Two of these form the tie that keeps a leaning four-wheeled hand truck from spreading open. Each runs from a tube at the foot of the rear legs up to an eye on the frame, and is welded at both ends. Positions are from the lower tube's axis, in one upright plane.

- Lower tube: 16 mm outside. The tie leaves its upper side, 7° off the vertical, leaning away from the frame.
- Upper eye: 16 mm outside, with its axis 339 mm towards the frame and 253 mm up. The tie meets it pointing at its axis.
- Pull: 980 N along the line between the two axes, when the castors climb a 20 mm sill under full load. It must not take a set.
- Used outdoors.
- 40,000 a year.

Since the tie leaves the lower tube almost upright while the eye lies 37° above level, it needs a knee, and the knee sets its thickness. The pull passes 29 mm from the wire there. In straight 10 mm wire that would give 980 × 29 / 98 + 980 / 78.5 = 302 MPa, so the steel is S355. But the bend is tight, and its curvature raises the bending stress on the inside 1.33 times: 290 × 1.33 + 12.5 = 398 MPa. That is 12% over the steel's yield of 355 MPa, so 10 mm wire would yield at the inside of the knee and could take a small set. The wire is therefore 11 mm, with the knee bent to a centreline radius of 16.5 mm, which brings the stress there down to 217.5 × 1.33 + 10.3 = 300 MPa, 15% under the yield.

The knee is 34 mm above the lower tube's axis. A higher one would lengthen the lever; this one leaves 16 mm of straight wire for the weld and the bending tool. The centreline radius is 16.5 mm, so the inside of the bend is one wire diameter.

The ends stop at the tubes' surfaces, 8 mm from each axis. The wire is cut and bent in one plane, so one shape serves both sides, and it is zinc-plated with the finished weldment.

CAD program (CadQuery, mm):

```python
"""Brace wire."""

import math

import cadquery as cq

SLOPE = 33
RAIL_DEEP = 36
RAIL_MID = RAIL_DEEP / 2
AXLE_AT = (134, 118)
WHEEL_D = 254
PIVOT = (RAIL_MID, 942)
HEAD_ROD_AT = (55, 557)
ROD_AT = (36, 179)
BRACE_D = 11
BRACE_KNEE = (4, 34)
BRACE_R = 16.5
BRACE_TUBE_D = 16
FRAME = (
    cq.Location((0, 0, WHEEL_D / 2))
    * cq.Location((0, 0, 0), (1, 0, 0), SLOPE - 90)
    * cq.Location((0, -AXLE_AT[0], -AXLE_AT[1]))
)


def on_frame(x, y, z):
    return (FRAME * cq.Location((x, y, z))).toTuple()[0]


LEG_Y = on_frame(0, *PIVOT)[1]
ROD = (LEG_Y + ROD_AT[0], ROD_AT[1])
BRACE_HEAD = (cq.Vector(*on_frame(0, *HEAD_ROD_AT)) - cq.Vector(0, *ROD)).toTuple()[1:]


def brace_path():
    knee, head = cq.Vector(*BRACE_KNEE), cq.Vector(*BRACE_HEAD)
    down, up = knee.normalized() * -1, (head - knee).normalized()
    setback = BRACE_R / math.tan(down.getAngle(up) / 2)
    points = (
        down * (-BRACE_TUBE_D / 2),
        knee + down * setback,
        knee + up * setback,
        head - up * (BRACE_TUBE_D / 2),
    )
    return [(p.x, p.y) for p in points]


start, bend_start, bend_end, end = brace_path()

path = (
    cq.Workplane("YZ")
    .moveTo(*start)
    .lineTo(*bend_start)
    .tangentArcPoint(bend_end, relative=False)
    .lineTo(*end)
)

result = (
    cq.Workplane(cq.Plane(origin=(0, *start), xDir=(1, 0, 0), normal=(0, *BRACE_KNEE)))
    .circle(BRACE_D / 2)
    .sweep(path)
)
```
